This frame is one of two that cross to form a folding bath stand, 30,000 a year, used in wet rooms. Measure from the middle of the pivot axis, x along the bath. The bath rests on a straight, level 20 mm round rail, 438 mm from the axis, and its 22 mm wide clip jaws grip it at x = -220 and 283; the frame leans 32.5 degrees from upright. The other frame nests inside, its legs' outer faces at x = ±337, and needs an 18 mm gap; 6 mm rivets join the two on the axis, and hold a brace to each leg 160 mm below it. The feet fit 20 mm round ends that run 4 mm past points at x = ±460, 317 mm to the side and 522 mm down. The rail carries 165 N; one foot can see 182 N when someone leans on the bath's end.

The rail and feet call for 20 mm round ends, so one bent tube can do the whole job without a joint. I use welded S235 tube with a 1.2 mm wall, CNC bent, pierced and powder coated.

The 18 mm gap puts the leg axes at x = ±365. The top corners have a 60 mm radius, which leaves the rail straight to x = ±305, beyond the outer clip's jaws. The feet stand 95 mm further out than the legs, so each leg kinks 215 mm below the pivot, at 150 mm radius. That is below the brace hole, which stays in straight tube.

At 182 N on a foot, the leg sees 43 N·m across the bath and 17 N·m along it, about 46 N·m together. Over a section modulus of 314 mm³ that is 147 MPa, and about 170 beside the pivot hole, against a yield of 235. The rivet holes are 6.3 mm. One leg also has a spare 5 mm hole in its inner wall.

The part in OpenSCAD (millimetres):

```openscad
// Outer frame.

$fn = 96;

TUBE_D = 20;
TUBE_WALL = 1.2;
BEND_RADII = [150, 60, 60, 150];  // the kinks of the legs and the corners of the rail
BEND_STEP = 2.5;  // largest angle of a facet along a bend
PIVOT_Z = 540;
LEAN = 32.5;  // the open legs lean so far from upright
RAIL_UP = 438;  // along the legs from the pivot
BRACE_DOWN = 160;
OUTER_X = 365;
OUTER_KINK = 215;
OUTER_FOOT_X = 460;
FOOT_Y = 317;
RIVET_D = 6;
PLAY = 0.3;
SPARE_HOLE = 5;
SPARE_UP = 203;
BALL_D = 35;
SOCKET_END = 4;

function unit(v) = v / norm(v);

// Corners of a frame's centre line from tube end to tube end, with the pivot axis along X and the legs along Z.
function frame_path(leg_x, kink, foot_x) =
    let (
        foot_z = BALL_D / 2 - PIVOT_Z,
        ball = [
            foot_x,
            FOOT_Y * cos(LEAN) + foot_z * sin(LEAN),
            foot_z * cos(LEAN) - FOOT_Y * sin(LEAN)
        ],
        knee = [leg_x, 0, -kink],
        half = [[leg_x, 0, RAIL_UP], knee, ball + unit(ball - knee) * SOCKET_END]
    )
    concat([for (i = [2:-1:0]) [-half[i].x, half[i].y, half[i].z]], half);

// Points and directions along the bend that rounds one corner.
function bend(before, corner, after, radius) =
    let (
        back = unit(before - corner),
        ahead = unit(after - corner),
        half_angle = acos(back * ahead) / 2,
        bend_start = corner + back * radius / tan(half_angle),
        centre = corner + unit(back + ahead) * radius / sin(half_angle),
        inward = unit(centre - bend_start),
        turn = 180 - 2 * half_angle,
        steps = ceil(turn / BEND_STEP)
    )
    [for (i = [0:steps])
        let (a = turn * i / steps)
        [
            centre - radius * (inward * cos(a) + back * sin(a)),
            inward * sin(a) - back * cos(a)
        ]
    ];

// Centre line through the corners, each inner one rounded to its bend radius.
function bent_wire(corners, radii) =
    let (last = len(corners) - 1)
    [
        [corners[0], unit(corners[1] - corners[0])],
        for (i = [1:last - 1])
            each bend(corners[i - 1], corners[i], corners[i + 1], radii[i - 1]),
        [corners[last], unit(corners[last] - corners[last - 1])]
    ];

// Circle of points square to the centre line.
function ring(station, r) =
    let (
        u = unit(cross(station[1], [0, 1, 0])),
        v = cross(station[1], u)
    )
    [for (j = [0:$fn - 1])
        let (a = 360 * j / $fn)
        station[0] + r * (u * cos(a) + v * sin(a))
    ];

// The skin runs along the outside of the tube and back through its bore.
module tube(wire, d, wall) {
    n = len(wire);
    points = [
        for (i = [0:n - 1]) each ring(wire[i], d / 2),
        for (i = [n - 1:-1:0]) each ring(wire[i], d / 2 - wall)
    ];
    faces = [
        for (i = [0:2 * n - 1], j = [0:$fn - 1])
            let (
                here = i * $fn,
                next = (i + 1) % (2 * n) * $fn,
                k = (j + 1) % $fn
            )
            each [
                [here + j, next + j, next + k],
                [here + j, next + k, here + k]
            ]
    ];
    polyhedron(points, faces, convexity = 10);
}

// Rivet holes through a frame.
module frame_holes(leg_x) {
    for (s = [-1, 1], z = [0, -BRACE_DOWN])
        translate([s * leg_x, 0, z])
            rotate([0, 90, 0])
                cylinder(d = RIVET_D + PLAY, h = 2 * TUBE_D, center = true);
}

module make_frame(leg_x, kink, foot_x) {
    corners = frame_path(leg_x, kink, foot_x);
    difference() {
        tube(bent_wire(corners, BEND_RADII), TUBE_D, TUBE_WALL);
        frame_holes(leg_x);
    }
}

module spare() {
    translate([OUTER_X, 0, SPARE_UP])
        rotate([0, -90, 0])
            cylinder(d = SPARE_HOLE, h = TUBE_D);
}

difference() {
    make_frame(OUTER_X, OUTER_KINK, OUTER_FOOT_X);
    spare();
}
```
